Water that creeps along a pump's plunger must not reach the oil seal behind it. Design the part that throws the drops off.

It's clamped on the moving plunger assembly, between a 17 mm shoulder and an 18 mm washer, over a 9.95 mm spigot, and it passes on the full 5.4 kN of plunger thrust. It moves 18 mm to and fro at up to 0.9 m/s. The space around it is a sleeve, 24.5 mm inside at its narrowest and 20.4 mm long between the oil seal's face and an inward lip. Drops that reach the sleeve drain away. The stem that the oil seal runs on is 18 mm in diameter. Supply: 24,000 a year.

A flat disc is enough: water creeping along the plunger meets its face, runs outward and leaves at the edge.

I stamp it from 0.5 mm stainless 304, hole and outline in one stroke, and tumble it to take off the burrs. Stainless needs no plating that the clamping could break.

The thickness comes from the space. Travel of 18 mm plus 0.5 mm leaves 1.9 mm in the 20.4 mm sleeve, about 1 mm at each end. The outside diameter is 23 mm, so the rim stands 2.5 mm above the stem and still clears the sleeve by 0.75 mm. The 10.2 mm bore slips over the spigot. Thrust passes straight through the clamped ring at about 38 MPa, which is light for this steel.

The part in FreeCAD (millimetres):

```python
"""Slinger."""

import FreeCAD as App
import Part
from FreeCAD import Vector

SPIGOT_D = 10
SLINGER = (23, 0.5)
WASHER_BORE = SPIGOT_D + 0.2


def ring(bore, outside, width):
    return Part.makeCylinder(outside / 2, width).cut(Part.makeCylinder(bore / 2, width))


result = ring(WASHER_BORE, *SLINGER)
Part.show(result)
```
